- Purpose: draw up to 3 W out of an electronic module in a sealed drone hull and pass it to a nearby aluminium tube, which is cooled outside.
- Datum: the tube's axis, level. The tube is 22 mm across.
- Module: its underside is 17 mm below the axis, its middle 28.5 mm to one side. It is 30 mm wide, so its near edge is 13.5 mm to the side of the axis.
- A soft heat pad, 18 x 18 mm and 2.5 mm thick when squeezed, sits under the module's middle.
- A hull post, 5.5 mm across, stands below the same point with its top 22.5 mm under the axis.
- The module's own posts leave 34 mm free along the tube.
- The air inside does not move. The drone vibrates.
- 200 pieces a year.

Pad and post leave a 3 mm slot, so the part is an angle with a 3 mm shelf under the module and an upright that hugs the tube. It is 18 mm wide, like the pad.

Heat travels about 30 mm through 3 x 18 mm of 6061: 0.030 / (167 x 54e-6) = 3.3 K/W, or 10 K at 3 W. The upright ends in a hollow of 11.1 mm radius, which leaves 0.1 mm for heat-conducting epoxy. About 10 mm of arc touches the tube, some 180 mm² in all.

The whole profile is milled in one vise setting; the piece is then turned over and faced. The inner corner has a 4.2 mm radius so that an 8 mm cutter can pass round it. The post carries the shelf, so the pad's push does not peel the bond.

CAD program (CadQuery, mm):

```python
"""Heat bridge. Leads a module's heat into the long spar, which is the brief's tube.

The whole way from module to outside air is 15 K/W, of which this piece is 3.3.
Drawn on end: the tube's axis is z, and y is up.
"""

import cadquery as cq

LONG_Z = 301
BOND = 0.1  # epoxy line between metals
DECK_Z = 284
BRIDGE_W, BRIDGE_T, BRIDGE_REACH, BRIDGE_SEAT = 18, 3, 38, ((-2, -5), (-12, -5))  # heat bridges, from the long spar's axis
SPAR_D = 22
PAD_SIZE = (18, 18, 2.5)
BRIDGE_Z = DECK_Z - PAD_SIZE[2] - BRIDGE_T

(right, top), (left, _) = BRIDGE_SEAT
sole = BRIDGE_Z - LONG_Z

spar = cq.Workplane("XY").circle(SPAR_D / 2 + BOND).extrude(BRIDGE_W)

bridge = (
    cq.Workplane("XY")
    .polyline([
        (-BRIDGE_REACH, sole),
        (left + BRIDGE_T, sole),
        (right, -SPAR_D / 2 - 2),
        (right, top),
        (left, top),
        (left, sole + BRIDGE_T),
        (-BRIDGE_REACH, sole + BRIDGE_T),
    ])
    .close()
    .extrude(BRIDGE_W)
    .edges("|Z")
    .edges(cq.selectors.NearestToPointSelector((left, sole + BRIDGE_T, BRIDGE_W / 2)))
    .fillet(4.2)
    .cut(spar)
)

result = bridge
```
